- A short shaft that takes drive from a belt pulley to a sprung coupling cone, in the brush deck of a sweeping robot.
- Datum: inner face of the first bearing, z = 0, positive toward the pulley.
- Two sealed 6000 bearings (10 x 26 x 8) fill z 0 to 16. A 1 mm retaining clip for a 10 mm shaft holds them.
- The pulley has 45 teeth of 3 mm pitch and a 10 mm bore, fills z 19.5 to 31.5 and is held by an M4 set screw at z 25.5.
- The cone has a 13.5 mm bore and a 3 mm cross pin. It must float 0.5 mm either way along that pin. Its pin rests at z -6.7, pushes back 3.6 mm toward the bearings, and must carry torque throughout.
- A spring of 5 mm outside diameter, 14 mm long as fitted, presses on the pin from the bearing side.
- Torque 0.55 N m, 1.5 at peak, at 1,000 rpm.
- Fine dust; no repainting. 400 a year.

Everything sits on one axis, so this is a turned part, 41 mm long, with two milled features. Stainless 303 cuts freely and needs no coating that would spoil the bearing fits.

The bearing seat is 10.006 mm, a light press. A 12.5 mm nose forms the shoulder for the first bearing and leaves the cone its 0.5 mm of float. Beyond the clip groove the shaft drops to 9.98 mm, so the pulley slides on. It slides off again too, because its set screw bears on a milled flat 0.5 mm deep and 6 mm long, centred on z 25.5. On the round steel the screw's burr would jam a bore with 0.02 mm of play, and the bearings would then be trapped too; on the flat it stays clear of the bore.

The spring lives inside the shaft, in a 5.5 mm blind bore 18.3 mm deep, where dust and hair can't reach it easily. A slot through the nose, 3.1 mm wide and 6.6 mm long, gives the 3 mm pin its 3.6 mm of travel and drives it at every position. It is milled from both sides, and the flat from one of them.

The thinnest solid section is the 8 mm clip groove. At 1.5 N m it sees 15 MPa in torsion. The belt bends it as well: that torque is 70 N at the pulley's pitch radius of 21.5 mm, and twice that, to allow for the belt's tension, acts 9.4 mm from the groove and gives 26 MPa. Together they make 37 MPa. The groove's sharp corners can raise the bending five times and the torsion three times, to 130 and 45 MPa. Together that is 152 MPa, below the 190 MPa at which 303 yields. The bending also reverses at every turn, but its 130 MPa stays below the 200 MPa or so that turned 303 bears without fatigue.

The part in CadQuery (millimetres):

```python
"""Crank. The roller's drive shaft, which stays on the deck. Its nose holds the cone's spring, and has a slot for the cone's pin"""

import cadquery as cq

BEARING = (10, 26, 8)
STUB_NOSE = (14, 23.5)
STUB_END = {"drive": 22.5, "idler": 19, "crank": 31.5}
CRANK_NOSE = (12.5, 9.5)
CRANK_BORE = 5.5
CONE_PIN = (3, 18, -6.7)
CONE_TRAVEL = 3.6
CONE_SPRING_L = 14
PULLEY_FLAT = (0.5, 6, 25.5)            # under the pulley's set screw: how deep, how long, and the z of its middle

CLIPS = {8: (6, 12, 0.7), 10: (8, 16, 1)}       # DIN 6799 by shaft: groove, outside, thickness
STUB_CLIP_Z = 2 * BEARING[2] + 0.1


def stub_profile(kind):
    """z = 0 is the shoulder that the first bearing stops on. The bearings sit on k5, and the pulley slides on the end. This part is the "crank" kind; the other two are sister shafts."""
    (groove, _, t), end, (nose, length) = CLIPS[BEARING[0]], STUB_END[kind], CRANK_NOSE if kind == "crank" else STUB_NOSE
    seat, r, lead = BEARING[0] / 2 + 0.003, BEARING[0] / 2 - 0.01, 0.4 if kind == "crank" else 1
    neck = [(r, STUB_CLIP_Z + t)] if kind == "drive" else [(r, STUB_CLIP_Z + t + 0.05), (groove / 2, STUB_CLIP_Z + t + 0.05), (groove / 2, STUB_CLIP_Z)]
    return [(r - 0.5, end), (r, end - 0.5), *neck, (seat, STUB_CLIP_Z), (seat, 0), (nose / 2, 0), (nose / 2, lead - length), (nose / 2 - lead, -length)]


def stub(kind):
    profile = stub_profile(kind)
    return (
        cq.Workplane("XZ")
        .polyline([(0, profile[0][1]), *profile, (0, profile[-1][1])])
        .close()
        .revolve(360, (0, 0), (0, 1))
    )


CONE_SPRING_Z = CONE_PIN[2] + CONE_PIN[0] / 2

bore = (
    cq.Workplane("XY", origin=(0, 0, -CRANK_NOSE[1]))
    .circle(CRANK_BORE / 2)
    .extrude(CONE_SPRING_Z + CONE_SPRING_L + CRANK_NOSE[1])
)
slot = (
    cq.Workplane("YZ", origin=(0, 0, CONE_PIN[2] + CONE_TRAVEL / 2))
    .slot2D(CONE_PIN[0] + CONE_TRAVEL, CONE_PIN[0] + 0.1, 90)
    .extrude(10, both=True)
)
deep, long, middle = PULLEY_FLAT
flat = (
    cq.Workplane("XY")
    .box(2 * deep, BEARING[0], long, centered=(False, True, True))
    .translate((BEARING[0] / 2 - 0.01 - deep, 0, middle))
)

crank = stub("crank").cut(bore).cut(slot).cut(flat)

result = crank
```
